The end of our mud-sampling pipe is plain aluminium tube, 30 mm outside and 26 mm inside, and it would soon be dented. Give it a proper cutting end.

Measured from the pipe's end face, the cutting edge should stand 8 mm ahead, because the depth scale on the pipe counts from there. The robot pushes with 86 N and twists as it goes in. The bed is soft mud with the odd stone. The core must be at least 20 mm across and has to slide up the pipe, and later out of it, without dragging on the wall. Nothing may stand out beyond the pipe's 30 mm, or the hole would be wider than the pipe and the mud would lose its hold. One a year, used in fresh water.

Stones call for something harder than the pipe, and it must not rust, so the shoe is turned from 316 stainless bar.

Its bore is 24 mm, 2 mm less than the pipe's. The core is cut smaller than the tube it moves into and has 1 mm of room all round. The bevel is on the outside only, from 30 mm down to 24.6 mm over 6 mm, about 24° a side. It pushes mud outward, which disturbs the core less. The edge keeps 0.3 mm of thickness, since a true knife edge would turn on the first stone.

A spigot 25.8 mm across and 12 mm long is glued into the pipe, with 0.1 mm a side for the glue. Its wall is only 0.9 mm, but the push does not pass through it: the shoulder bears on the pipe's end, 86 N on 176 mm², or 0.5 MPa.

The part in FreeCAD (millimetres):

```python
"""Cutting shoe. Bevelled to its cutting edge; its bore is under the pipe's, so that the core slides free."""

import FreeCAD as App
import Part
from FreeCAD import Vector

PIPE_D = 30
PIPE_BORE = 26
SHOE_L = 8
SHOE_BORE, SHOE_SPIGOT = 24, 12


def half_section(steps):
    """The face between the axis and a run of (diameter, z) points, for a revolve about Z."""
    points = [Vector(0, 0, steps[0][1]), *(Vector(d / 2, 0, z) for d, z in steps), Vector(0, 0, steps[-1][1])]
    return Part.Face(Part.makePolygon(points + [points[0]]))


d = PIPE_BORE - 0.2
section = half_section([(d - 0.6, -SHOE_SPIGOT), (d, 0.5 - SHOE_SPIGOT), (d, 0), (PIPE_D, 0), (PIPE_D, 2), (SHOE_BORE + 0.6, SHOE_L)])
shoe = section.revolve(Vector(0, 0, 0), Vector(0, 0, 1), 360)
bore = Part.makeCylinder(SHOE_BORE / 2, 4 * SHOE_SPIGOT, Vector(0, 0, -2 * SHOE_SPIGOT))

result = shoe.cut(bore).removeSplitter()
Part.show(result)
```
